An oiled felt wipes one groove of a camera slider's rail. It sits in a notch through the carriage's end cover and would work its way out as the carriage moves. Something has to keep it in, and let a user renew it in a minute. Origin at the rail's centre; x across, z up.

- Felt: flush with the cover's outer face, from the rail's flank at x = 30 to x = 36, z = 10 to 19.
- Fixing point: an M3 thread behind the cover, at x = 40, z = 16.5.
- Cover leg: x = 30.5 to 50, down to z = 2.
- The rail must not be touched.
- At most 4 mm may stand out from the cover, screw head included.
- Oil, dust and fingers; no load but the felt's push.
- Two per slider, 80 a year.

A flat tab under the one M3 screw is enough: undo the screw, change the felt, put the tab back. Tightening swings the tab's foot toward the rail, which it would touch after a turn of 9°, so the tab is held upright meanwhile. A drop of removable thread locker then keeps the screw from working loose. It is laser-cut from 1 mm stainless steel, which stands oil and handling without a coating, and tumbled to take off the sharp edges. With a low button head it stays within the 4 mm.

The tab is 13.5 × 18 mm and spans x = 32 to 45.5. It covers 4 mm of the felt's 6 mm depth and stops 2 mm short of the rail. In height it runs from z = 2.5 to 20.5, past both edges of the felt, and stays within the cover's leg. The corners are rounded by 1 to 4 mm, as fingers pass here. The hole is a plain 3.4 mm clearance.

The model, in build123d:

```python
"""Keeper tab. Its origin is its screw; x runs across, y up the cover and z out of it."""

import math
from build123d import *

CLEAR = {3: 3.4, 4: 4.5, 5: 5.5, 6: 6.6}
TAB_SCREW = (40, 16.5)
TAB_IN, TAB_OUT, TAB_LOW, TAB_TOP, TAB_T = 32, 45.5, 2.5, 20.5, 1


def fillet_points(before, corner, after, radius):
    """Start, middle and end of the arc that rounds a corner."""
    u, v = (before - corner).normalized(), (after - corner).normalized()
    half = math.acos(max(-1, min(1, u.dot(v)))) / 2
    run = radius / math.tan(half)
    return corner + u * run, corner + (u + v).normalized() * (radius / math.sin(half) - radius), corner + v * run


def outline(corners):
    """A face from corners (u, v) or (u, v, radius)."""
    spots = [Vector(c[0], c[1]) for c in corners]
    arcs = [fillet_points(spots[k - 1], p, spots[(k + 1) % len(spots)], c[2]) if len(c) > 2 and c[2] else (p,) for k, (p, c) in enumerate(zip(spots, corners))]
    edges = []
    for arc, following in zip(arcs, arcs[1:] + arcs[:1]):
        if len(arc) > 1:
            edges.append(Edge.make_three_point_arc(*arc))
        if (following[0] - arc[-1]).length > 1e-5:
            edges.append(Edge.make_line(arc[-1], following[0]))
    face = Face(Wire(edges))
    return face if face.normal_at().Z > 0 else -face


a, b, low, top = TAB_IN - TAB_SCREW[0], TAB_OUT - TAB_SCREW[0], TAB_LOW - TAB_SCREW[1], TAB_TOP - TAB_SCREW[1]
with BuildPart() as tab:
    with BuildSketch():
        add(outline([(a, low, 1), (b, low, 1), (b, top, 4), (a, top, 3)]))
        Circle(CLEAR[3] / 2, mode=Mode.SUBTRACT)
    extrude(amount=TAB_T)

result = tab.part
```
